Between two rows of rollers we need a loose ring that keeps unloaded rollers from skewing and centres the rims of two cages. It floats on a land 69.6 mm in diameter and 1.16 mm wide, at the bearing's mid-plane. The rollers' inner end faces are flat discs about 15.4 mm across, leaning 13.2 degrees, with their centres 42.53 mm from the axis and 2.53 mm either side of the mid-plane.

The cage rims close over it with a spherical inside of 44.18 mm radius about the bearing's centre. Scatter in the rims and in this ring can together use up about 0.41 mm of play on diameter, and it must never jam there. It carries none of the bearing's load and drifts round with the rollers, at about 600 rpm, in oil or grease. We build 50,000 bearings a year, with one in each.

With no bearing load to carry, only rubbing, this can be sintered steel, pressed along its axis, tumbled, hardened and tempered. At 50,000 a year a die pays, and pressing gives the wedge section directly.

The bore is 69.8 mm, 0.1 mm a side on the land. The outside is 87.8 mm and 5 mm wide. At its edges the rims measure 88.22 mm inside, so the play is 0.42 mm, just over the 0.41 that scatter can take.

The flanks taper to a 1.3 mm foot at 12.4 degrees, slightly less than the rollers' lean. A roller's flat end meets a cone off to its sides first, and there the gap is smallest, about 0.08 mm. That is close enough to square up a roller without pinching it. Flats of 0.3 mm at the top and bottom of each flank save the punches from feather edges.

The part in OpenSCAD (millimetres):

```openscad
// Guide ring.

$fn = 192;

LAND_D = 69.6;
GUIDE_BORE = LAND_D + 0.2;  // turns freely under the drawn and quenched rims
GUIDE_D = 87.8;
GUIDE_FOOT = 1.3;
GUIDE_W = 5;
GUIDE_FLAT = 0.3;

upper = [
    [GUIDE_D / 2, GUIDE_W / 2],
    [GUIDE_D / 2 - GUIDE_FLAT, GUIDE_W / 2],
    [GUIDE_BORE / 2 + GUIDE_FLAT, GUIDE_FOOT / 2],
    [GUIDE_BORE / 2, GUIDE_FOOT / 2],
];
lower = [for (i = [len(upper) - 1 : -1 : 0]) [upper[i][0], -upper[i][1]]];

module ring() {
    rotate_extrude()
        polygon(concat(upper, lower));
}

ring();
```
